Four wheel bearings on a rail cart are greased through holes in its side plates. Each hole needs a cover that keeps dust and weld spatter out, and comes off with hand tools.

Take the side plate's outer face as zero. The hole is 65 mm in diameter through 10 mm of plate. Around it are four M4 threads on a 76 mm circle. The bearing's rubber cap lies 11 mm behind the outer face and must not be touched. Outward you have 30 mm. It carries no load, but boots and loose parts will knock against it. With 20 carts a year we need 80.

The cover must centre itself, seal roughly and survive knocks. A turned piece in S235 does all three, and 80 a year suits a lathe.

A nose of 64 mm enters the 65 mm hole, so the cover finds its place before the screws go in. The nose is 8 mm long, which leaves 3 mm to the rubber cap.

The flange is 92 mm across and 6 mm thick. On the 76 mm circle the countersunk heads, 9 mm wide, keep 3.5 mm of metal to the rim. The heads lie flush, so nothing catches on them. An M4 x 12 screw has 6 mm left for the thread in the plate.

A boss of 45 mm stands 12 mm out, for 18 mm in all, inside the 30 mm allowed. The piece is turned from both sides, then drilled, countersunk and painted.

CAD program (CadQuery, mm):

```python
"""Hub cover. Closes the hole in the side plate through which the bearing's cap is prised off to grease it."""

import cadquery as cq

CLEAR = {3: 3.4, 4: 4.5, 5: 5.5, 6: 6.6, 8: 9, 10: 11, 12: 13.5, 16: 17.5, 20: 22, 24: 26}  # ISO 273, medium
SUNK_HEAD = 2.24  # ISO 10642, times the thread
HUB_COVER_D, HUB_COVER_T, HUB_BOSS_D, HUB_BOSS_H = 92, 6, 45, 12
HUB_HOLE, HUB_NOSE, HUB_PCD = 65, 8, 76

edge = 1
thread = 4

cover = (
    cq.Workplane("XY")
    .circle(HUB_COVER_D / 2)
    .extrude(HUB_COVER_T)
    .edges("%CIRCLE")
    .chamfer(edge)
    .faces(">Z")
    .workplane()
    .circle(HUB_BOSS_D / 2)
    .extrude(HUB_BOSS_H)
    .faces(">Z")
    .edges()
    .chamfer(edge)
    .faces("<Z")
    .workplane()
    .circle((HUB_HOLE - 1) / 2)
    .extrude(HUB_NOSE)
    .faces("<Z")
    .edges()
    .chamfer(edge)
)

cover = (
    cover.copyWorkplane(cq.Workplane("XY", origin=(0, 0, HUB_COVER_T)))
    .polarArray(HUB_PCD / 2, 45, 360, 4)
    .cskHole(CLEAR[thread], SUNK_HEAD * thread, 90)  # the heads lie flush
)

result = cover
```
